This is a folding quadcopter arm with one motor and one landing foot. Datum: the upright hinge axis at ground level; arm folded, y along it, x outboard.

Hinge: a 4.8 mm spigot, land at height 32.75, top at 34.6; above, a 5.2 mm socket from 38.6 to 43. Within 15 mm of the axis the arm passes a slot from 32.6 to 39. It opens 115° clockwise between hull stops; the open one bears 10 mm out. A sprung nose, radius 0.7, presses the root with 5 N from inboard, bearing 164° from x when folded, to hold either stop.

Motor: axis (5, 69.4), underside at 32.6, three M1.6 threads on a 9.5 circle, 15.6 bell starting 4.9 higher. Its three 0.6 leads, with a plug 4.2 wide, 4.5 long and 1.2 thick, run down through the spigot. A 38 × 6.6 × 1.1 cover closes the underside at y 39.3; one 1.4 mm thread-forming screw at (5.7, 39.3) holds it, and its boss meets the arm at height 31.4.

Loads: 0.74 N thrust, 8 N sideways at the motor, 200 Hz vibration. 100,000 yearly.

A hollow ABS moulding gives a stiff, light beam and carries the leads inside. The beam is 9 × 10 mm with 1.1 mm walls, open below so that the leads can be laid in. Five ribs zigzag across the channel against twist and stop short of the cover, leaving the leads 1.8 mm.

In the hull's slot the root is only 5.6 mm high, so its walls grow to 2.4 mm. At the open stop, 10 mm from the hinge, 8 N makes 475 N·mm. Two walls of 2.4 × 5.6 have a modulus of about 68 mm³: 7 MPa.

The root is an 8.6 mm drum, bored 5 mm for the spigot and leads, with a 5 mm journal on top. Two notches, 0.9 deep, lie 3° past the stops, so the nose keeps pushing the arm home.

The motor sits in a 17.2 mm pod whose rim ends 0.5 below the bell. A 4.6 mm window passes the plug. The 29 mm leg tapers to 2.8 mm square at the foot.

The part in build123d (millimetres):

```python
"""Front left arm. The origin lies on the hinge axis, level with the beam's underside: 29 above the brief's datum."""

import math
from functools import cache
from build123d import *

CUT = Mode.SUBTRACT
DRAFT, SLIGHT = math.tan(math.radians(1)), math.tan(math.radians(0.6))  # on walls; on ribs and bosses
SHUT_OFF = math.tan(math.radians(3))  # on a window's edges, where the halves of the mould meet
WALL = 1.1
PILOT_SMALL = 1.1
BOSS_SMALL = 3.2
SEAT = 1.2
FRONT_Z = 29
FRONT_LENGTH = 69.4
FRONT_SPLAY, REAR_SPLAY = 1.3, 0.7
FRONT_SWING = 115
BEAM_X, BEAM_W, BEAM_H, BEAM_CROWN = 5, 9, 10, 0.5
ROOT_LOW, ROOT_TOP, RAMP = 3.8, 9.4, (15.1, 19.1)
DRUM_D, ELBOW_Y, ELBOW_R, POD_BLEND = 8.6, 7, 5, 3
ROOT_OUT, ROOT_IN = (3.4, -2.3), (-3.3, 2.5)
STEP_AT, STEP_D, DIMPLE_AT = (0, 12), 19, (4.3, 15.4)
ROOT_WALL, DRUM_BORE, JOURNAL_D, JOURNAL_BORE, JOURNAL_TOP = 2.4, 5, 5, 2.4, 13.4
THRUST = 0.15
WIRE_SLOT = 3
WIRE_WAY = 57
NOTCH, NOTCH_FLANK, NOTCH_BEYOND = 0.9, 55, 3  # depth, degrees from the radius, degrees past each stop
BRACE_FROM, BRACE_PITCH, BRACES, BRACE_LOW, BRACE_T = 25.3, 7, 5, 2.9, 0.9
POD_D, POD_H = 17.2, 8
MOTOR_SEAT = 3.6
MOTOR_CIRCLE = 9.5
PLUG_WAY = 4.6  # the window from pod to channel passes the motor's plug
LEG = (3.6, (4.5, 6.2), (2.8, 2.8))  # offset along the beam, section at the pod and at the foot
COVER_Y, COVER_LENGTH, COVER_OFFSET, COVER_SEAT = 39.3, 38, 0.7, 2.4
NOSE_WAY = 163
MOTOR_THREAD = 1.6
NOTCH_R = DRUM_D / 2 - ROOT_LOW * DRAFT - NOTCH


def polar(r, degrees):
    return r * math.cos(math.radians(degrees)), r * math.sin(math.radians(degrees))


def both(half):
    """A symmetric outline from its +x half."""
    return [*half, *[(-p[0], *p[1:]) for p in half[::-1] if p[0]]]


def oblong(x0, x1, y0, y1, r=0):
    return [(x0, y0, r), (x1, y0, r), (x1, y1, r), (x0, y1, r)]


def outline(points, z=0.0, inset=0.0):
    """A closed wire at height z through corners (x, y) or (x, y, radius), moved in by inset."""
    if sum(a[0] * b[1] - a[1] * b[0] for a, b in zip(points, [*points[1:], points[0]])) < 0:
        points = points[::-1]
    runs = []
    for before, p, after in zip([points[-1], *points], points, [*points[1:], points[0]]):
        u, v = (Vector(*p[:2]) - Vector(*before[:2])).normalized(), (Vector(*after[:2]) - Vector(*p[:2])).normalized()
        corner = Vector(p[0], p[1], z) + Vector(-u.Y - v.Y, u.X + v.X) * (inset / (1 + u.dot(v)))
        if len(p) > 2 and p[2]:
            half, r = math.acos(u.dot(v)) / 2, max(p[2] - math.copysign(1, u.cross(v).Z) * inset, 0.2)
            runs.append([corner - u * r * math.tan(half), corner + (v - u).normalized() * (r / math.cos(half) - r), corner + v * r * math.tan(half)])
        else:
            runs.append([corner])
    edges = []
    for run, following in zip(runs, [*runs[1:], runs[0]]):
        if len(run) > 1:
            edges.append(Edge.make_three_point_arc(*run))
        edges.append(Edge.make_line(run[-1], following[0]))
    return Wire(edges)


def prism(points, *levels):
    """An outline raised through levels (z, inset)."""
    if len(levels) == 2 and levels[0][1] == levels[1][1]:
        return Solid.extrude(Face(outline(points, *levels[0])), (0, 0, levels[1][0] - levels[0][0]))
    return Solid.make_loft([outline(points, z, inset) for z, inset in levels], ruled=True)


def drafted(points, wide, narrow, inset=0.0, slope=DRAFT):
    """An outline that is true at the height wide and draws in toward the height narrow."""
    return prism(points, (wide, inset), (narrow, inset + abs(narrow - wide) * slope))


def slab(points, z0, z1, inset=0.0):
    return prism(points, (z0, inset), (z1, inset))


def across(points, x0, x1):
    """An outline in (y, z), drawn along x."""
    return slab(points, x0, x1).moved(Location(Plane.YZ))


def strip(path, width):
    """The outline of a band along corners (u, v, bend radius)."""
    sides, ways = [[], []], [(Vector(*b[:2]) - Vector(*a[:2])).normalized() for a, b in zip(path, path[1:])]
    for k, (a, b, r) in enumerate(path):
        u, v = ways[max(k - 1, 0)], ways[min(k, len(ways) - 1)]
        for side, way in zip(sides, (1, -1)):
            p = Vector(a, b) + Vector(-u.Y - v.Y, u.X + v.X) * (way * width / 2 / (1 + u.dot(v)))
            side.append((p.X, p.Y, r and r - way * math.copysign(width / 2, u.cross(v).Z)))
    return sides[0] + sides[1][::-1]


def turned(*levels):
    """A round solid about z through levels (z, diameter)."""
    rim = [(0, 0, levels[0][0]), *[(d / 2, 0, z) for z, d in levels if d], (0, 0, levels[-1][0])]
    return Solid.revolve(Face(Wire.make_polygon(rim)), 360, Axis.Z)


def post(d, tip, root):
    """A boss of diameter d at its tip, or the pin for a hole, with its draft."""
    return turned((tip, d), (root, d + 2 * abs(root - tip) * SLIGHT))


def pilot(d, mouth, depth):
    """The hole for a thread-forming screw, with its lead-in; depth is negative downward."""
    way = math.copysign(1, depth)
    taper = abs(depth) * SLIGHT
    return turned((mouth, d + 0.4), (mouth + 0.3 * way, d + taper), (mouth + depth, d - taper))


def arm_plan(length, blended_in=False):
    """The beam up to that length, or blended into a pod whose middle lies there."""
    inner, outer = BEAM_X - BEAM_W / 2, BEAM_X + BEAM_W / 2
    end = both([(BEAM_W / 2, -7.7, POD_BLEND), (BEAM_W / 2 + 1.7, -5.5), (BEAM_W / 2 + 1.7, -3)] if blended_in else [(BEAM_W / 2, 0)])
    return [ROOT_OUT, (outer, ELBOW_Y, ELBOW_R), *[(BEAM_X + x, length + y, *r) for x, y, *r in end], (inner, ELBOW_Y + 1.6, 2), ROOT_IN]


def arm_crown(length):
    """What lies over the beam's arched top."""
    reach = BEAM_W / 2 + 2
    fall = BEAM_CROWN * (reach / (BEAM_W / 2)) ** 2
    arch = Edge.make_three_point_arc((BEAM_X - reach, STEP_AT[1], BEAM_H - fall), (BEAM_X, STEP_AT[1], BEAM_H), (BEAM_X + reach, STEP_AT[1], BEAM_H - fall))
    corners = [arch @ 1, Vector(BEAM_X + reach, STEP_AT[1], BEAM_H + 2), Vector(BEAM_X - reach, STEP_AT[1], BEAM_H + 2), arch @ 0]
    return Solid.extrude(Face(Wire([arch, *(Edge.make_line(a, b) for a, b in zip(corners, corners[1:]))])), (0, length, 0))


def arm_braces():
    """Ribs that zigzag along the channel and keep the beam from twisting; the leads pass under them"""
    nodes = [(BEAM_X + (-1) ** k * (BEAM_W / 2 - 1), BRACE_FROM + k * BRACE_PITCH, 0) for k in range(BRACES + 1)]
    return drafted(strip(nodes, BRACE_T), BRACE_LOW, BEAM_H - WALL, slope=-SLIGHT)


def arm_underside(lift=0.0):
    """What lies under an arm's stepped underside."""
    return across([(-30, -40), (110, -40), (110, lift), (RAMP[1], lift), (RAMP[0], ROOT_LOW + lift), (-30, ROOT_LOW + lift)], -30, 40)


def arm_hollows(length):
    """The channel from the drum to the pod, open downward"""
    ceiling = ROOT_TOP - WALL
    run = oblong(BEAM_X - BEAM_W / 2, BEAM_X + BEAM_W / 2, 22.5, length - POD_D / 2 - 0.7)
    cover_end = oblong(BEAM_X - BEAM_W / 2, BEAM_X + BEAM_W / 2, COVER_Y - COVER_LENGTH / 2 - WALL - 0.15, 30)
    channel = drafted(arm_plan(30), -1, ceiling, ROOT_WALL - DRAFT).cut(post(DRUM_D - 0.4, -2, BEAM_H))
    window = drafted(oblong(BEAM_X - PLUG_WAY / 2, BEAM_X + PLUG_WAY / 2, length - POD_D / 2 - 3, length - MOTOR_CIRCLE / 2, 0.9), POD_H - WALL, -1, slope=-SHUT_OFF)
    return [channel, drafted(cover_end, -1, ceiling, WALL - DRAFT), drafted(run, -1, ceiling + 0.3, WALL - DRAFT),
            turned((-1, DRUM_BORE + 0.6), (ROOT_LOW, DRUM_BORE + 0.6), (ROOT_LOW + 0.3, DRUM_BORE + 0.03), (ceiling, DRUM_BORE - 0.05)),
            drafted(oblong(0, 6, -WIRE_SLOT / 2, WIRE_SLOT / 2), -1, ceiling - 0.1).moved(Location((0, 0), WIRE_WAY)),
            window.cut(turned(*[(z, POD_D - 3.2 + 2 * z * SHUT_OFF) for z in (-2, POD_H)]).moved(Pos(BEAM_X, length)))]


def motor_screws(length):
    return [(BEAM_X + x, length + y) for x, y in (polar(MOTOR_CIRCLE / 2, -90 + 120 * k) for k in range(3))]


@cache
def arm(length, swing, height, leg):
    """An arm that opens clockwise, with its drum, beam, pod and leg."""
    offset, upper, lower = leg
    section = lambda size, z, r: outline(oblong(BEAM_X - size[0] / 2, BEAM_X + size[0] / 2, length + offset - size[1] / 2, length + offset + size[1] / 2, r), z)
    with BuildPart() as part:
        add(drafted(arm_plan(length, blended_in=True), 0, BEAM_H + 0.1))
        add(arm_crown(length), mode=CUT)
        add(turned((0, DRUM_D), (BEAM_H, DRUM_D - 2 * BEAM_H * DRAFT)))
        add(arm_underside(), mode=CUT)
        with Locations(STEP_AT):
            add(turned((ROOT_TOP, STEP_D), (BEAM_H + 0.2, STEP_D + 2)), mode=CUT)
        add(slab(oblong(-6, 11, -6, STEP_AT[1]), ROOT_TOP, BEAM_H + 1), mode=CUT)
        with Locations(DIMPLE_AT):
            add(turned((ROOT_TOP - 0.25, 0.9), (ROOT_TOP, 1.5)), mode=CUT)
        with Locations((BEAM_X, length)):
            add(turned((POD_H, POD_D - 0.3), (BEAM_H - 0.6, POD_D + 0.2), (BEAM_H, POD_D + 1.4)), mode=CUT)
            add(turned((0, POD_D - 0.5), (0.3, POD_D), (POD_H, POD_D - 2 * POD_H * DRAFT)))
            add(turned((SEAT, POD_D - 2.4), (POD_H, POD_D - 2.2)), mode=CUT)
        add(Solid.make_loft([section(upper, 0, 1.3), section(lower, 0.4 - height, 0.9), section([v - 0.6 for v in lower], -height, 0.6)], ruled=True))
        with Locations((BEAM_X, length + offset)):
            add(post(1.6, -min(0.4 * height, 9), SEAT), mode=CUT)  # coring
        # Motor seats, journal, channel and detent notches
        with Locations(*motor_screws(length)):
            add(post(5.5, MOTOR_SEAT, SEAT - 0.1))
            add([post(3.4, MOTOR_SEAT - SEAT, 0), post(MOTOR_THREAD + 0.2, MOTOR_SEAT + 1, MOTOR_SEAT - SEAT)], mode=CUT)
        add(turned((ROOT_TOP, JOURNAL_D + 2.2), (ROOT_TOP + THRUST, JOURNAL_D + 2.2), (ROOT_TOP + THRUST, JOURNAL_D), (JOURNAL_TOP - 0.3, JOURNAL_D - 0.07), (JOURNAL_TOP, JOURNAL_D - 0.6)))
        add(arm_hollows(length), mode=CUT)
        add(post(JOURNAL_BORE, ROOT_TOP - WALL - 0.1, JOURNAL_TOP), mode=CUT)
        flank = 1.5 * math.tan(math.radians(NOTCH_FLANK))
        for turn in (-NOTCH_BEYOND, swing + NOTCH_BEYOND):
            with Locations(Location((0, 0), turn + (NOSE_WAY + FRONT_SPLAY if length == FRONT_LENGTH else REAR_SPLAY - NOSE_WAY))):
                add(drafted([(NOTCH_R, 0), (NOTCH_R + 1.5, -flank), (NOTCH_R + 1.5, flank)], ROOT_LOW - 0.1, BEAM_H, slope=-SLIGHT), mode=CUT)
        add(arm_braces())
        # The cover's boss and ledges
        with Locations((BEAM_X + COVER_OFFSET, COVER_Y)):
            add([post(BOSS_SMALL, COVER_SEAT, BEAM_H - WALL), drafted(oblong(0, 3.2, -0.9, 0.9), BEAM_H - WALL, COVER_SEAT + 0.2, slope=SLIGHT)])
            add(pilot(PILOT_SMALL, COVER_SEAT, 6), mode=CUT)
        for y in (COVER_Y - 14, COVER_Y + 14):
            add(drafted(oblong(BEAM_X + 2, BEAM_X + BEAM_W / 2 - 0.6, y - 0.55, y + 0.55), BEAM_H - WALL, WALL, slope=SLIGHT))
    return part.part


result = arm(FRONT_LENGTH, FRONT_SWING, FRONT_Z, LEG)
```
